A hand-swung boom is braked by a stack of disc springs, which one M10 screw compresses. The pad sits between screw and springs.

- Springs: four in series, 22.4 mm bore, 45 mm outside, 1.75 mm thick each. The stack is 12.2 mm high when free, 9.4 mm as set and 7 mm when flat. The top one touches the pad only next to its bore.
- The springs have no other guide and must stay centred.
- Screw: class 12.9, on the axis. Its tip turns on the pad under 2.9 kN when the brake is adjusted.
- Between the stack as set and the plate above it there is 5.6 mm.
- A flat brake plate lies under the stack.
- Over-tightening shouldn't crush the springs flat.
- 100 a year.

The pad does three jobs, so it is a stepped pin, turned and parted off from C45 bar.

The head, 32 mm in diameter and 4 mm thick, spreads the screw's point load to the top spring. It fits the 5.6 mm gap with 1.6 mm to spare once the springs are set. While they are free, stack and head are 16.2 mm high, and the two plates leave them 15 mm. So the screws that hold the boom's bearing to the upper plate must be tightened evenly, to draw in the last 1.2 mm against about 1.4 kN. Shear round the spigot is 2,900/(π x 22 x 4) = 10 MPa. C45 resists the turning tip of a hard screw better than mild steel does.

The spigot, 22 mm in diameter, centres the springs with 0.4 mm of play. At 8 mm long it passes through three of them, and its chamfered tip just enters the fourth, which is held more loosely. It enters by 0.35 mm, and only as set. Until then nothing guides the fourth spring, so its rim must be lined up with the others by hand before they are compressed. Once the brake's lining has worn by 0.35 mm, only friction under the load keeps that spring in place. So the pad as drawn doesn't keep all four centred. The spigot must be 8.5 mm long, to enter the fourth by 0.85 mm as set. The brake must then be reset before its lining has worn by that much, which would cost it a quarter of its force.

The spigot's length is also the safeguard. As drawn and set, it ends 1.4 mm above the brake plate. If someone keeps turning the screw, it lands on the plate when the stack is down to 8 mm, before the springs go flat at 7. A spigot of 8.5 mm lands at 8.5, which still leaves the screw 0.9 mm beyond its setting.

CAD program (build123d, mm):

```python
"""Thrust pad. Centres the disc springs, and takes the tip of the brake's screw.
Drawn upside down: the face that bears on the top spring lies on z = 0, and the spigot points up."""

from build123d import *

LEAD_IN = 0.5
THRUST_PAD = (32, 4, 22, 8)


def outline(*corners):
    """A face through corners (x, y, corner radius, radius of the arc on to the next corner); the radii may be left off."""
    with BuildSketch(mode=Mode.PRIVATE) as sketch:
        with BuildLine():
            for a, b in zip(corners, corners[1:] + corners[:1]):
                if len(a) > 3:
                    RadiusArc(a[:2], b[:2], a[3])
                else:
                    Line(a[:2], b[:2])
        make_face()
        for corner in corners:
            if len(corner) > 2 and corner[2]:
                fillet(sketch.vertices().sort_by_distance((*corner[:2], 0))[0], corner[2])
    return sketch.face()


def turned(*corners):
    """Revolves corners (radius, z, corner radius) about z."""
    revolve(Plane.XZ * outline(*corners), Axis.Z)


def thrust_pad_profile():
    head, height, spigot, length = THRUST_PAD
    return [(0, -height), (head / 2, -height), (head / 2, 0), (spigot / 2, 0), (spigot / 2, length - LEAD_IN), (spigot / 2 - LEAD_IN, length), (0, length)]


with BuildPart() as pad:
    turned(*thrust_pad_profile())

result = pad.part
```
